- Stiffens the joint between a robot pedestal's upright wall and the floor plate that it stands on.
- Datum: the corner where the wall's outer face meets the plate's upper face, at 90°.
- The wall is 121 mm high. The plate runs 300 mm outward from it.
- One gusset is welded in the middle of each of four sides.
- A row of floor anchors lies 255 mm out from the wall. The nearest are 190 mm to either side of the gusset, and need room for a socket wrench.
- Load: the row pulls the plate down with up to 21 kN while the wall lifts.
- Make 240 a year.

The pull acts 255 mm from the wall, so the gusset reaches 285 mm, just past the anchor row, and stops 15 mm short of the plate's edge. It uses the wall's full 121 mm height, where bending is greatest, and slopes down outward.

I check it as if it took the whole row alone, without the plate. The worst section is about 180 mm out, where it is 58.5 mm high: 21 kN × 75 mm / (15 × 58.5² / 6) = 184 MPa. S235 of 15 mm bears that.

Both tips end in 18 mm flats, because a sharp point would burn away under the weld.

A square inner corner would ride on the fillet weld that joins the wall to the plate, and the gusset would not seat. So that corner is bevelled by 12 mm at 45°, which clears a weld with 10 mm legs. This leaves 109 mm of height at the wall: 21 kN × 255 mm / (15 × 109² / 6) = 180 MPa, still less than at the worst section.

At 15 mm thick it leaves the anchors on either side free for the wrench. It is laser cut from plate and painted after welding.

CAD program (build123d, mm):

```python
"""Gusset."""

from build123d import *

PLATE = 20
PEDESTAL_WALL = 15
PEDESTAL_TOP = 160
TOP_SKIM = 1
WALL_HEIGHT = PEDESTAL_TOP + TOP_SKIM - 2 * PLATE
GUSSET_REACH, GUSSET_TOE = 285, 18
GUSSET_BEVEL = 12  # clears the fillet weld between wall and plate

with BuildPart() as gusset:
    with BuildSketch():
        Polygon((GUSSET_BEVEL, 0), (GUSSET_REACH, 0), (GUSSET_REACH, GUSSET_TOE), (GUSSET_TOE, WALL_HEIGHT), (0, WALL_HEIGHT), (0, GUSSET_BEVEL), align=None)
    extrude(amount=PEDESTAL_WALL)

result = gusset.part
```
